- Job: lets a pool robot's pump jet out of the deck, keeps fingers off the impeller and traps the lid's hinge pins. It comes off from above for service.
- Datum: pump axis, deck top z = 0, y forward; mm.
- It lies in a tray 168 wide, floor at z -12, front wall at y 52, corner radius 6. The floor has a 71 opening on the axis.
- Bosses under the floor have 3.3 pilot holes at (±72, -26) and (±72, 41).
- Hinge pins, 4 thick, lie in open saddles at x ±71.3 to ±84, y -47.5 to -36.5, with tops at z -2.5.
- The lid turns about y -42, z -4.5, has an edge radius of 4.5, and must stop at 100 degrees.
- Flow: 15 m³/h upward, swirling. The impeller's screw reaches z -22.
- No opening may pass a 5.6 probe.
- Sun and chlorine; 30,000 a year.

One ASA moulding does all three jobs and stands the sun. A 2.5 plate fills the tray. Two ears reach back over the saddles and shut the pins in, and the plate's rear edge at y -36.6 is where the opened lid comes to rest.

Under the plate a nozzle stands on the tray's floor round the opening, and narrows from 69 to 67 toward the top. Three rings and a central boss divide it into slots of about 5, under the 5.6 probe. That leaves some 24 cm² open, so the water passes at 1.8 m/s. Eight radial vanes, 8.5 deep, carry the rings and take swirl out of the jet. They end more than 13 above the impeller's screw.

Four wells carry the screws down, so that their heads lie deep and their feet rest on the tray. Ribs 5 deep stiffen the plate between them. Rings, vanes and ribs are drafted and leave the mould straight, without slides.

CAD program (CadQuery, mm):

```python
"""Outlet grille. Built about the pump's axis, with its top at z = 0. It comes off from above, to free the impeller. Its ears shut the hinge pins in, and its edge stops the lid"""

import math
import cadquery as cq

WALL = 2.5
FINE = 0.6
INSIDE_R = WALL / 2
ROOT_R = 0.6
CLEAR_D = 4.7
TOP_Z = 195
TRAY_HALF = 84
TRAY_FRONT = 94
TRAY_Z = 183
TRAY_R = 6
HINGE_Y = 0
HINGE_R = 4.5
HINGE_X = 71
LID_OPEN = 100
LID_GAP = 0.5
SADDLE_HALF = 5.5
GRILLE_SCREWS, GRILLE_WELL_D = [(s * 72, y) for s in (-1, 1) for y in (16, 83)], 8.8
OUTLET_R, GRILLE_VANES, GRILLE_RINGS, GRILLE_DEPTH = 33.5, 8, (14.7, 21.3, 27.8), 8.5  # slots of 5 keep a child's finger out
PUMP_Y = 42
IMPELLER_D = 70
DUCT_MOUTH_R = IMPELLER_D / 2 + 0.5  # the impeller lifts out through it


def tan(degrees):
    return math.tan(math.radians(degrees))


def drafted(x0, x1, y0, y1, wide, narrow):
    """Extrudes an oblong down from height wide to height narrow, leaning in by the draft."""
    return (
        cq.Workplane("XY")
        .center((x0 + x1) / 2, (y0 + y1) / 2)
        .rect(x1 - x0, y1 - y0)
        .extrude(wide - narrow, taper=FINE)
        .mirror("XY")
        .translate((0, 0, wide))
    )


def round_off(body, x, y, z, r):
    """Rounds the circular edge that is centred on a point."""
    return body.edges(cq.selectors.NearestToPointSelector((x, y, z))).fillet(r)


def turned(*points):
    """Revolves a section of (radius, height) points about z."""
    return cq.Workplane("XZ").polyline(points).close().revolve(360, (0, 0, 0), (0, 1, 0))


def peg(d, tip, root, draft=FINE):
    """A round boss that is d across at its tip and grows toward its root."""
    return turned((0, tip), (d / 2, tip), (d / 2 + abs(root - tip) * tan(draft), root), (0, root))


half, seat, low = TRAY_HALF - LID_GAP, TRAY_Z - TOP_Z, -GRILLE_DEPTH
edge = HINGE_Y - PUMP_Y + HINGE_R * (1 - math.cos(math.radians(LID_OPEN))) / math.sin(math.radians(LID_OPEN))
front = TRAY_FRONT - LID_GAP - PUMP_Y
ear_x, ear_y = HINGE_X + LID_GAP, HINGE_Y - PUMP_Y - SADDLE_HALF

grille = (
    cq.Workplane("XY")
    .polyline([
        (-half, front), (-half, ear_y), (-ear_x, ear_y), (-ear_x, edge),
        (ear_x, edge), (ear_x, ear_y), (half, ear_y), (half, front),
    ])
    .close()
    .extrude(-WALL)
    .edges("|Z and >Y")
    .fillet(TRAY_R - LID_GAP)
)

grille = grille.union(peg(2 * DUCT_MOUTH_R + 1.8, seat, -WALL))  # the nozzle stands on the tray's floor
grille = round_off(grille, 0, 0, -WALL, INSIDE_R)
grille = grille.cut(peg(2 * OUTLET_R, 0, seat, 5))

for r in GRILLE_RINGS:
    grille = grille.union(turned((r - 0.8, 0), (r + 0.8, 0), (r + 0.7, low + 2), (r - 0.7, low + 2)))

vane = drafted(7.5, OUTLET_R + 1.5, -0.8, 0.8, 0, low)
for i in range(GRILLE_VANES):  # the vanes take the swirl out of the jet
    grille = grille.union(vane.rotate((0, 0, 0), (0, 0, 1), i * 360 / GRILLE_VANES))

grille = grille.union(peg(18, low, 0)).cut(peg(14, -WALL, low))
grille = round_off(grille, 0, 0, -WALL, ROOT_R)

for x, y in GRILLE_SCREWS:
    place = (x, y - PUMP_Y, 0)
    grille = grille.union(peg(GRILLE_WELL_D + 3.6, seat, -WALL).translate(place))
    grille = round_off(grille, x, y - PUMP_Y, -WALL, ROOT_R)
    grille = grille.cut(peg(GRILLE_WELL_D, seat + WALL, 0).translate(place))
    grille = grille.cut(cq.Workplane("XY", origin=(x, y - PUMP_Y, seat)).circle(CLEAR_D / 2).extrude(WALL))

(x, y0), (_, y1) = [(x, y - PUMP_Y) for x, y in GRILLE_SCREWS[-2:]]
for rib in ((-x + 5, x - 5, y1 - 0.75, y1 + 0.75), *((s * x - 0.75, s * x + 0.75, y0 + 5, y1 - 5) for s in (-1, 1))):
    grille = grille.union(drafted(*rib, -WALL, -WALL - 5))

result = grille
```
